Two parallel upright plates stand 105 mm apart, face to face, at the drive end of a tracked vehicle. The inner one carries a gearbox, the outer one the bearing of the track's sprocket. Join them ahead of the drive shaft, so that the outer plate doesn't flex sideways. A separate brace sits above the shaft.

Design for 5 kN along the shaft's direction, either way: that is the whole sideways grip of one track in a turn.

Keep everything within 90 mm of the shaft's axis free, because drivers reach the gearbox bolts there. The inner plate ends 170 ahead of the axis. The track's band passes 135 below the axis and at least 100 above it. Mud and water everywhere. 200 a year.

A straight strut welded between the plates is enough, so it is sawn square from S235 tube, 105 long, with no other work on it.

I choose 40 x 40 with a 2 mm wall. Its 294 mm² carries 5 kN at 17 MPa, so strength isn't the issue. The size is for stiffness: the box section resists bending in both directions, and its four sides spread the load over about 150 mm of weld on each plate, where a solid bar of the same area would push on one small spot.

Centred 125 ahead of the shaft and level with it, the tube starts 105 from the axis, outside the drivers' zone, and ends 25 short of the inner plate's edge. The band passes well clear above and below. Both ends close against the plates, and the tube is painted with the frame.

The part in CadQuery (millimetres):

```python
"""Tie, drawn about its own middle; z runs along the drive shaft's direction, from plate to plate."""

import cadquery as cq

HULL_X = 225
PLATE_T = 10
POST = 40
POST_WALL = 2
TRACK_X = 415
SIDE_GAP = 140
SIDE_T = 5
TIE_L = TRACK_X - SIDE_GAP / 2 - SIDE_T - HULL_X - PLATE_T


def tube_section(width, height, wall):
    return (
        cq.Sketch()
        .rect(width, height)
        .vertices()
        .fillet(2 * wall)
        .reset()
        .face(
            cq.Sketch()
            .rect(width - 2 * wall, height - 2 * wall)
            .vertices()
            .fillet(wall)
            .reset(),
            mode="s",
        )
    )


width = POST
height = POST
wall = POST_WALL
length = TIE_L

result = (
    cq.Workplane("XY")
    .placeSketch(tube_section(width, height, wall))
    .extrude(length / 2, both=True)
)
```
